Two of these, 600 a year, keep a paper sack of flour, 420 mm wide, in the middle of a gripper as it comes down, and hold it sideways; in an emergency stop the sack pushes on one with 1600 N. From the gripper's middle plane its inner face lies 222 mm out, and it hangs from two brackets 36 mm wide, at 61 mm left and right, each with two M5 screws 16 mm apart, 6.5 mm under its top edge. Fingers 12.7 mm thick close round it at ±33.75 and ±101.25 mm, and behind it, from 231 mm out, run rails at 20 to 40 and at 92 to 112 mm below that edge.

The guide must share its space with the closed fingers, so it is a comb: three tongues 46.8 mm wide hang in the gaps with 4 mm to spare on each side. I laser-cut it from 4.76 mm 5052, which bends without cracking, and anodise it for the food plant.

The tongues run straight for 45 mm, past the upper rail, and then flare outward by 25° to lead the sack in. The flare ends 78 mm down, above the lower rail. All three are bent in one stroke. Their tips are rounded to 12 mm so they do not tear paper.

The brackets stand behind the outer tongues. If these two take the whole 1600 N at the bottom of the straight part, 32 mm below the brackets, each sees 800 × 32 / 177 = 145 MPa, under the yield of about 190 MPa. The M5 threads are tapped in the sheet, so no nut faces the sack.

The part in FreeCAD (millimetres):

```python
"""Guide."""

import math

import FreeCAD as App
import Part
from FreeCAD import Vector

TINE_PITCH = 67.5
TINE_THICK = 12.7
GUIDE_THICK = 4.76
GUIDE_RADIUS = 6
GUIDE_BRACKETS_AT = 61
GUIDE_STRAIGHT, GUIDE_FLARE, FLARE_ANGLE = 45, 36, 25
GUIDE_BACK, TINE_ROOM, FINGER_TIP = 12, 4, 12  # a comb: its flared, rounded fingers hang between the shut tines


def polar(radius, angle):
    return radius * math.cos(math.radians(angle)), radius * math.sin(math.radians(angle))


def outline(points):
    """A face through corners (x, y) or (x, y, radius)."""
    corners, runs = [Vector(p[0], p[1], 0) for p in points], []
    for k, (point, corner) in enumerate(zip(points, corners)):
        if len(point) < 3:
            runs.append([corner])
            continue
        a = (corners[k - 1] - corner).normalize()
        b = (corners[(k + 1) % len(points)] - corner).normalize()
        radius, half = point[2], a.getAngle(b) / 2
        back = radius / math.tan(half)
        middle = corner + (a + b).normalize() * (radius / math.sin(half) - radius)
        runs.append([corner + a * back, middle, corner + b * back])
    edges = []
    for run, following in zip(runs, runs[1:] + runs[:1]):
        if len(run) == 3:
            edges.append(Part.Arc(*run).toShape())
        edges.append(Part.LineSegment(run[-1], following[0]).toShape())
    return Part.Face(Part.Wire(edges))


GUIDE_HOLES = 6.5
GUIDE_SCREWS = [(-8, 0), (8, 0)]
FINGERS_AT, FINGER_WIDE = (-TINE_PITCH, 0, TINE_PITCH), TINE_PITCH - TINE_THICK - 2 * TINE_ROOM


def guide_cuts():
    """The bracket screws' M5 holes, right through."""
    return [Part.makeCylinder(5 / 2, GUIDE_THICK, Vector(side * GUIDE_BRACKETS_AT + x, -GUIDE_HOLES, 0))
            for side in (-1, 1) for x, _ in GUIDE_SCREWS]


def comb(long):
    """The guide's outline under its top edge, with fingers so long."""
    sides = [(x - FINGER_WIDE / 2, x + FINGER_WIDE / 2) for x in FINGERS_AT]
    points = [p for left, right in sides for p in ((left, -GUIDE_BACK, 3), (left, -long), (right, -long), (right, -GUIDE_BACK, 3))]
    return outline([(sides[0][0], 0, 4), *points[1:-1], (sides[-1][1], 0, 4)])


def make_guide():
    """z = 0 is the face that the sack rubs on."""
    down, out = Vector(*polar(1, 180 - FLARE_ANGLE), 0), Vector(*polar(1, 90 - FLARE_ANGLE), 0)
    tip = Vector(-GUIDE_STRAIGHT, 0, 0) + down * GUIDE_FLARE
    top = tip + out * GUIDE_THICK
    knee = GUIDE_THICK * math.tan(math.radians(FLARE_ANGLE / 2)) - GUIDE_STRAIGHT
    section = outline([(0, 0), (-GUIDE_STRAIGHT, 0, GUIDE_RADIUS + GUIDE_THICK), (tip.x, tip.y), (top.x, top.y),
                       (knee, GUIDE_THICK, GUIDE_RADIUS), (0, GUIDE_THICK)])
    # stand the section up: its x along Y, its y along Z
    section.Placement = App.Placement(Vector(-2 * TINE_PITCH, 0, 0), App.Rotation(Vector(1, 1, 1), 120))
    guide = section.extrude(Vector(4 * TINE_PITCH, 0, 0))
    guide = guide.common(comb(GUIDE_STRAIGHT + GUIDE_FLARE).extrude(Vector(0, 0, GUIDE_FLARE))).removeSplitter()

    # the fingers' corners, across the sheet at the flared end
    corners = [e for e in guide.Edges
               if abs(e.Length - GUIDE_THICK) < 1e-3 and e.CenterOfMass.y < -GUIDE_STRAIGHT]
    guide = guide.makeFillet(FINGER_TIP, corners)
    return guide.cut(guide_cuts()).Solids[0]


result = make_guide()
Part.show(result)
```
